This panel closes the rear half of one side of a field robot and helps carry a light deck inside. Lengths run rearward from mid-length, heights from the lower rail's top, depths inward from the frame's outer face.

- Lower rail and rear post: 30 mm profiles, with slots for M5 nuts at depth 15. The post's front face is at length 250.
- Also on the rail's top: a drive bracket at lengths 41 to 121, which slides a little to tighten its chain, and a cross member at 140 to 160. The panel's feet must miss both.
- A cast bracket fills the corner between rail and post, 35 mm along each, from depth 1 to 29.
- A matching panel closes the front half, with its edge at length -0.5. Both lengths may vary by a few tenths.
- Deck: 2 mm sheet with its underside at height 219 and its edge at depth 2. Its 2.9 mm tapping screws come down at lengths 52 and 195, depth 38. Loaded, it weighs about 0.5 kg, half of it borne here.
- Thrown soil, dust and sun.
- One a year.

One printed piece can include the wall, its feet and the deck's supports, so I use PLA with the outer face on the bed. The wall is only 1.2 mm thick, because it keeps soil out and carries little.

Flanges stiffen it: a 2 mm rim under the deck, 12 mm deep, an equal one at the front edge and a 6 mm one at the post. The wall starts at length 0.5, which leaves half the gap for scatter between the two panels. A sloped corner is cut away round the cast bracket.

Two 3 mm feet on the rail and two tabs on the post have 5.5 mm holes at depth 15. Two arms reach 43 mm inward under the deck, with 2.3 mm pilot holes for its screws.

PLA softens in strong heat, so the robot should not be left in a closed car in summer.

The part in CadQuery (millimetres):

```python
"""Left rear panel."""

import cadquery as cq

PROFILE = 30
FRAME_W = 260
FRAME_L = 560
WALL_X, END_Y = FRAME_W / 2, FRAME_L / 2
INNER_Y = END_Y - PROFILE
GUSSET = 35
GUSSET_TIP = 6
CLEAR = {2.2: 2.5, 2.9: 3.2, 4: 4.5, 5: 5.5, 6: 6.6}  # clearance holes
PILOT = {2.2: 1.7, 2.9: 2.3}  # holes for tapping screws
SIDE_H, SIDE_T, TAB_T, TAB_W, TAB_DEPTH, RIM, RIM_T = 221, 1.2, 3, 18, 24, 12, 2
LEFT_GAP = 1  # takes up the scatter of two printed lengths between the posts
POST_SCREW_HS = (80, 190)
TAB_YS = {"Front side panel": (-169, -114), "Middle side panel": (-67,), "Rear side panel": (65, 190), "Left front panel": (-169, -20),
          "Left rear panel": (20, 190)}
SHEET_T = 2
DECK_SCREW_X, DECK_SCREW_YS = 92, (52, 195)  # from the frame's middle, and rearward from mid-length


def span(size, middle=0):
    return middle - size / 2, middle + size / 2


def block(xs, ys, zs):
    """A rectangular pad between limits."""
    middle = tuple(sum(v) / 2 for v in (xs, ys, zs))
    return cq.Workplane("XY", origin=middle).box(*[abs(b - a) for a, b in (xs, ys, zs)])


def panel_wall(ys, post=0):
    """A side panel's wall and top rim. x runs rearward from mid-length, y is up from the rail, z points inward from the outer face. post: the end (-1, 1) that meets a post."""
    a, b = ys
    wall = block(ys, (0, SIDE_H), (0, SIDE_T))
    wall = wall.union(block(ys, span(RIM_T, SIDE_H - SHEET_T - RIM_T / 2), (0, RIM)))
    if post:
        x, g = (b if post > 0 else a), GUSSET + 1
        corner = (
            cq.Workplane("XY")
            .polyline([(x, 0), (x - post * g, 0), (x - post * g, GUSSET_TIP + 0.5), (x - post * (GUSSET_TIP + 0.5), g), (x, g)])
            .close()
            .extrude(SIDE_T)
        )
        wall = wall.cut(corner)
        wall = wall.union(block((x, x - post * RIM_T), (g, SIDE_H - SHEET_T), (0, RIM / 2)))
        for h in POST_SCREW_HS:
            wall = wall.union(block((x, x - post * TAB_T), span(TAB_W, h), (0, TAB_DEPTH)))
        holes = (
            cq.Workplane("YZ", origin=(x, 0, 0))
            .pushPoints([(h, PROFILE / 2) for h in POST_SCREW_HS])
            .circle(CLEAR[5] / 2)
            .extrude(-post * TAB_T)
        )
        wall = wall.cut(holes)
    return wall


def panel_tabs(xs):
    """Feet that are screwed to the bottom rail."""
    tabs = cq.Workplane("XY")
    for x in xs:
        tabs = tabs.add(block(span(TAB_W, x), (0, TAB_T), (0, TAB_DEPTH)))
    holes = (
        cq.Workplane("XZ")
        .pushPoints([(x, PROFILE / 2) for x in xs])
        .circle(CLEAR[5] / 2)
        .extrude(-TAB_T)
    )
    return tabs.combine().cut(holes)


def panel_edge(x, inward, thick=RIM_T, depth=RIM):
    """An upright flange."""
    return block((x, x + inward * thick), (0, SIDE_H - SHEET_T), (0, depth))


def panel_lugs(xs):
    """Arms under the rim that take the deck's screws."""
    top = SIDE_H - SHEET_T
    lugs = cq.Workplane("XY")
    for x in xs:
        lugs = lugs.add(block(span(10, x), (top - 9, top), (0, WALL_X - DECK_SCREW_X + 5)))
    holes = (
        cq.Workplane("XZ", origin=(0, top, 0))
        .pushPoints([(x, WALL_X - DECK_SCREW_X) for x in xs])
        .circle(PILOT[2.9] / 2)
        .extrude(9)
    )
    return lugs.combine().cut(holes)


result = (
    panel_wall((LEFT_GAP / 2, INNER_Y), 1)
    .union(panel_tabs(TAB_YS["Left rear panel"]))
    .union(panel_edge(LEFT_GAP / 2, 1))
    .union(panel_lugs(DECK_SCREW_YS))
)
```
